Both ends of a two-pole breaker need a cover over the terminals that lets cables and a screwdriver in but lengthens the way between the poles, 120,000 a year. From the breaker's middle, poles lie at ±9 mm; the end face is at 39.5, the shoulder 42.5 high, the nose at 22.5, and M5 terminal screws at 33.5, while cables of up to 25 mm² enter at a height of 22.4 and arc gas leaves the load end between heights 9 and 12. The shoulder carries a barb 5 mm wide, from 23.7 to 24.8 mm and 47.2 high, for holding the part, and a hood above leaves it free up to 47.6 near the nose.

The barb asks for a part that gives a little each time it is fitted, so it is moulded in polycarbonate V0, which is tough. Its roof, 1.1 to 1.3 mm thick, rides over the barb, lifting 0.8 mm, and drops with a 1.3 x 5.4 mm window round it.

One piece spans both poles and is symmetrical about the line between them, so it serves either end when turned round. Each pole has its own cable window, 15.8 mm high, and a 6.4 mm hole over its screw. The screw stays reachable by a driver but not by a finger.

Three ribs, 1.4 mm thick at the root, rise from the roof between and beside the screws; the middle one lengthens the surface path from pole to pole. Gas enters a hollow behind the end wall and leaves by a 1.6 mm slot lower down, so it doesn't blow straight out. The mould draws along the cables; a slide from above forms ribs, holes and window.

CAD program (build123d, mm):

```python
"""Shroud. The supply end's; the load end's is the same piece turned round.

x runs from the breaker's middle toward the supply end, y up from its foot, z across the poles from the line between them.
"""

from build123d import *

DRAFT = 0.5
CUT = Mode.SUBTRACT
POLE = 18
END = 39.5
SHOULDER = 42.5
NOSE = 22.5
FOOT = 37
KNEE = 14.7
SHROUD_END, SHROUD_TOP, TERMINAL = 46, 47.6, 33.5
SHROUD_SEAT = [(0, -1), (FOOT - 0.1, -1), (END + 0.05, KNEE), (END + 0.05, SHOULDER + 0.05), (0, SHOULDER + 0.4)]


def rect(x0, x1, y0, y1, mode=Mode.ADD):
    with Locations(((x0 + x1) / 2, (y0 + y1) / 2)):
        return Rectangle(abs(x1 - x0), abs(y1 - y0), mode=mode)


def box(x0, x1, y0, y1, z0, z1, mode=Mode.ADD):
    with Locations(((x0 + x1) / 2, (y0 + y1) / 2, (z0 + z1) / 2)):
        Box(abs(x1 - x0), abs(y1 - y0), abs(z1 - z0), mode=mode)


def discs(d, *centres, mode=Mode.ADD):
    with Locations(*centres):
        Circle(d / 2, mode=mode)


def outline(*points, mode=Mode.ADD):
    """A polygon through the points, whichever way round they run."""
    area = sum(Vector(a).cross(Vector(b)).Z for a, b in zip(points, points[1:] + points[:1]))
    return Polygon(*(points if area > 0 else points[::-1]), align=None, mode=mode)


roof = SHROUD_TOP - 1.2
with BuildPart() as shroud:
    with BuildSketch(Plane.YZ.offset(NOSE + 0.1)):
        rect(-0.1, SHROUD_TOP + 1, -POLE - 0.05, POLE + 0.05)
    extrude(amount=SHROUD_END - NOSE - 0.1, taper=DRAFT)
    box(0, SHROUD_END, SHROUD_TOP, 60, -20, 20, CUT)
    fillet(shroud.edges().group_by(Axis.X)[-1], 0.5)
    with BuildSketch():
        outline(*SHROUD_SEAT)
    extrude(amount=20, both=True, mode=CUT)
    for z in (-1, 1):
        with BuildSketch(Plane.YZ.offset(NOSE + 0.1)):  # hollows
            rect(30.1, roof + 0.1, z * 0.55, z * (POLE - 1.15))
            rect(1.05, 12.2, z * 0.55, z * (POLE - 1.15))
        extrude(amount=SHROUD_END - 1.5 - NOSE - 0.1, taper=DRAFT, mode=CUT)
        with BuildSketch(Plane.YZ.offset(SHROUD_END)):  # cable window and vent
            rect(13.2, 29, z * 0.9, z * (POLE - 1.2))
        extrude(amount=-9, taper=DRAFT, mode=CUT)
        box(SHROUD_END - 2, SHROUD_END, 2.9, 4.5, z * 4.3, z * 13.7, CUT)
    box(NOSE, 25, SHOULDER, roof + 0.05, -1, 1, CUT)
    with BuildSketch(Plane.XZ.offset(-SHROUD_TOP)):
        discs(6.4, (TERMINAL, -POLE / 2), (TERMINAL, POLE / 2))
        rect(23.6, 24.9, -2.7, 2.7)
    extrude(amount=1.5, mode=CUT)
    for z, toe in ((0.9 - POLE, 42), (0, 38.5), (POLE - 0.9, 42)):
        with BuildPart(mode=Mode.PRIVATE) as rib:
            with BuildSketch(Plane.XZ.offset(-SHROUD_TOP)):
                rect(25.1, toe, z - 0.7, z + 0.7)
            extrude(amount=-8, taper=1)
            split(bisect_by=Plane((toe, SHROUD_TOP + 0.3, 0), z_dir=(7.7, toe - 26.5, 0)), keep=Keep.BOTTOM)
        add(rib.part)

result = shroud.part
```
